Design the shaft that joins a left and a right wheel of a sewer robot and drives both. Measured from its middle, ball bearings of 20 mm bore and 12 mm width sit at ±64 with lip seals just outside them, a gear with a 6 mm keyway fills 37 to 58 on one side, and a 20 mm clamp collar sits on the other; each wheel has a 17 mm hexagon hole from 82.5 to 103.5, and an M8 screw with a washer holds it. The shaft is pushed in sideways through gear and collar, then a bearing and its seal slide on over each end; it carries up to 1 kN upward where each tyre touches the pipe (110), up to as much inward 65 mm below its axis, and 34 N m from the gear, and runs in dirty water; 120 a year.

Since gear, collar, bearings and seals all thread on over the ends, I keep one diameter, 20 mm, over the whole length, ground in a single pass for bearings, seals and gear. It is turned from 304 bar, because its ends stand in sewage. At about 200 HB that is too soft for the seals, whose lips want 45 HRC or more in dirty water and would wear grooves into it. So it has hard chrome under them, 0.05 mm thick, from 70 to 78 mm on both sides. The chrome fills a shallow turned relief and is ground flush in the same pass, so that everything still threads on over 20 mm.

The inward push works against the upward one, so the worst case is one of them alone. The upward one gives 1,000 x 0.046 = 46 N m from bearing to bearing, but the inward one 1,000 x 0.065 = 65 N m from wheel to wheel. At the key seat that makes 65,000 / 640 = 102 MPa, and at the foot of the hexagon, with the M8 hole in it, 65,000 / 495 = 131 MPa. With all 34 N m on that wheel it comes to 146 MPa, still under the 190 MPa at which 304 yields. But the bending reverses with every turn, and the hexagon's sharp foot can double it to some 260 MPa, so 304 bears this push only as a passing peak. If a wheel is to run against it for long, the bar must be duplex steel 1.4462.

The ends are milled to a hexagon just under 17 mm. Its corners, rounded by 0.3 mm, measure 19.47 mm, so they come out full from the 20 mm bar, and the round part behind leaves a shoulder for the wheel. The shaft ends at 103 mm, 0.5 mm short of the wheel's web, so the washer clamps the wheel and not the shaft. Both ends are tapped M8, 20 mm deep. The seals' lips have to pass over the hexagon and its shoulder, where sharp edges could cut them. That is why the corners are rounded, and the shoulder's edge too, by 0.2 mm; more would run into the corners, which lie only (20 - 19.47) / 2 = 0.27 mm inside it. Both are polished before the seals go on. Behind each flat that still leaves a step of (20 - 17) / 2 = 1.5 mm, on which a lip can catch and fold. So bearing and seal must slide on over a smooth, greased cap with a tapered nose, just under 20 mm in diameter, that fills out the flats up to the shoulder and comes off before the wheel goes on.

The key seat, 16 x 6 mm and 3.5 mm deep, sits at 48 mm under the gear. At 34 N m the key presses on its side with 3,400 / (10 x 3.5) = 97 MPa.

The part in CadQuery (millimetres):

```python
"""Axle."""

import cadquery as cq

WHEEL_X = 97.5
HUB_WEB = (-15, 6)
AXLE_D, AXLE_END, AXLE_HEX = 20, 103, 17
CORNER_R, SHOULDER_R = 0.3, 0.2  # the seals' lips pass over the hexagon's corners and the shoulder's edge
KEY_X = 48
PITCH = {8: 1.25}


def tapped(d, depth, z):
    """A tapped blind hole that enters at height z, from above."""
    pitch = PITCH[d]
    core = round(d - pitch + 0.01, 1)
    end = z - depth - 2 * pitch
    return (
        cq.Workplane("XZ")
        .polyline([(0, z), (d / 2, z), (d / 2, z - depth), (core / 2, z - depth), (core / 2, end), (0, end - 0.3 * core)])
        .close()
        .revolve(360, (0, 0), (0, 1))
    )


def key_seat(z, length, width, floor):
    return cq.Workplane("YZ").workplane(offset=floor).center(0, z).slot2D(length, width, 90).extrude(15)


def cylinder(d, end):
    return cq.Workplane("XY", origin=(0, 0, -end)).circle(d / 2).extrude(2 * end)


# finished size, with hard chrome 0.05 thick under the seals, from 70 to 78 on both sides
journal = cylinder(AXLE_D, WHEEL_X + HUB_WEB[0]).edges("<Z or >Z").fillet(SHOULDER_R)
bar = cylinder(AXLE_D, AXLE_END).edges("<Z or >Z").chamfer(1)
hexagon = (
    cq.Workplane("XY", origin=(0, 0, -AXLE_END))
    .polygon(6, AXLE_HEX - 0.06, circumscribed=True)
    .extrude(2 * AXLE_END)
    .edges("|Z")
    .fillet(CORNER_R)
    .rotate((0, 0, 0), (0, 0, 1), 30)
    .intersect(bar)
)
hole = tapped(8, 20, AXLE_END)

result = (
    journal.union(hexagon)
    .cut(hole)
    .cut(hole.mirror("XY"))
    .cut(key_seat(KEY_X, 16, 6, AXLE_D / 2 - 3.5))  # DIN 6885
)
```
